Job: cover the left half of a machine's body beside its turning column, and carry the hinges of the rear door (about 4 kg).

Positions are from the column's axis (x forward, y left) and the floor.
- It lies on a steel deck at 682 mm that ends at y 250, with tapped M6 holes at (−68, 113) and (92, 113).
- The column's bearing housing, 158 mm across, stands up through it. The right half of the cover meets it at y 0.
- The doors and the front cover share one outline: flat at 685 mm out to y 355, sloping to y 400 at 650 mm, then upright.
- The door's edge is at x −105. The front cover's seal presses on the edge at x 120.
- The body's side rail ends at 440 mm at x 120 and 412 mm at x −102.
- Hinge rivets, 5 mm: x −88.5, at 452, 480, 598 and 626 mm.
- It must come off for service with the column in place.

100 a year.

The panel has to leave sideways past a column that stays put, so it is open toward the centre line. A notch 174 mm long and 87 mm deep, with 80 mm corner radii, gives the housing 8 mm of room. With two screws out, the panel slides off together with its door.

It is 3 mm S235, cut by laser and bent twice with a 3.5 mm inside radius: top, sloping facet and side in one piece. That thickness gives the hinge rivets a firm grip and stands flat on the 682 mm deck to reach 685.

The panel is 222 mm long. This leaves 3 mm to the door, and a clean straight edge for the seal in front. Its lower edge follows the rail's slope 1 mm above it. The 6.6 mm screw holes and 5.3 mm rivet holes are plain clearance holes.

By itself, the side is too limp for the open door. Swung out, the door's 40 N act about 390 mm outside the deck's edge: 15 N m on a section of 222 × 3 mm. That is only 46 MPa, but the lower edge swings in by about 8 mm and sinks by about 2 mm, more than its 1 mm gap to the rail. So the panel relies on a lug that is asked of the rail's designer: 30 mm wide, 40 high and 3 thick, welded to the rail's inner face at x −85 and standing 15 mm above its edge. The side's flat inner face bears on the lug's top 14 mm, below the rivets. It presses there with about 50 N, 264 mm below the top, which takes 13 of the 15 N m off the deck's edge. The lower edge then can't swing in, and sinks by only about 0.3 mm. The panel still slides off outward.

The part in CadQuery (millimetres):

```python
"""Left saddle panel. With its two screws out, it slides off sideways together with the door.
The column's axis stands at x 625 here, not at 0; z is the height above the floor."""

import math
import cadquery as cq

SIDES = (-1, 1)  # right, then left

CLEAR = {3: 3.4, 4: 4.5, 5: 5.5, 6: 6.6, 8: 9, 10: 11, 12: 13.5}  # ISO 273 clearance holes
SEAM = 0.5  # open corner of folded sheet
LARGE_HOUSING_D = 158
HALF = 400  # half the body's width
SILL_Z = 412
RAIL_Z = 440
SHOULDER_Z = 650
TOP_Z = 685
PANEL_T = 3
CHAMFER = 45  # width of the covers' upper facet
SLEW_X = 625
SADDLE_SCREWS = [(SLEW_X + 12 + s * 80, 113) for s in SIDES]
SADDLE_NOTCH = LARGE_HOUSING_D / 2 + 8  # the panel's halves meet under the column
PANEL_R = 3.5
SADDLE_X0 = 523
SADDLE_X1 = 745
DOOR_GAP = 3
HINGE_Z = (466, 612)
HINGE_RIVET = (15, 14)
RIVET_HOLE = 5.3
HINGE_X = SADDLE_X0 - DOOR_GAP / 2

# Section of the folded sheet, (y, z), with sharp corners
slope = math.atan2(TOP_Z - SHOULDER_Z, CHAMFER)
outer = [(HALF - CHAMFER, TOP_Z), (HALF, SHOULDER_Z)]
inner = [
    (HALF - CHAMFER - PANEL_T * math.tan(slope / 2), TOP_Z - PANEL_T),
    (HALF - PANEL_T, SHOULDER_Z - PANEL_T * math.tan((math.pi / 2 - slope) / 2)),
]
part = (
    cq.Workplane("YZ", origin=(SADDLE_X0, 0, 0))
    .polyline([
        (SEAM, TOP_Z),
        *outer,
        (HALF, SILL_Z + 1),
        (HALF - PANEL_T, SILL_Z + 1),
        *inner[::-1],
        (SEAM, TOP_Z - PANEL_T),
    ])
    .close()
    .extrude(SADDLE_X1 - SADDLE_X0)
)

# Bends
for corners, radius in ((inner, PANEL_R), (outer, PANEL_R + PANEL_T)):
    for y, z in corners:
        middle = ((SADDLE_X0 + SADDLE_X1) / 2, y, z)
        part = part.edges(cq.selectors.NearestToPointSelector(middle)).fillet(radius)

# Lower edge rises from the sill to the rail
part = part.cut(
    cq.Workplane("XZ")
    .polyline([(SADDLE_X0, SILL_Z + 1), (SADDLE_X1, RAIL_Z + 1), (SADDLE_X1, SILL_Z - 10), (SADDLE_X0, SILL_Z - 10)])
    .close()
    .extrude(-HALF - 10)
)

# Notch around the column
part = part.cut(
    cq.Workplane("XY", origin=(SLEW_X, 0, TOP_Z - 10))
    .rect(2 * SADDLE_NOTCH, 2 * SADDLE_NOTCH)
    .extrude(20)
    .edges("|Z")
    .fillet(80)
)

# Screw holes
part = part.cut(
    cq.Workplane("XY", origin=(0, 0, TOP_Z))
    .pushPoints(SADDLE_SCREWS)
    .circle(CLEAR[6] / 2)
    .extrude(-PANEL_T)
)

# Rivets of the fixed hinge leaves
part = part.cut(
    cq.Workplane("XZ", origin=(0, HALF, 0))
    .pushPoints([(HINGE_X + HINGE_RIVET[0], z + t * HINGE_RIVET[1]) for z in HINGE_Z for t in SIDES])
    .circle(RIVET_HOLE / 2)
    .extrude(PANEL_T)
)

result = part
```
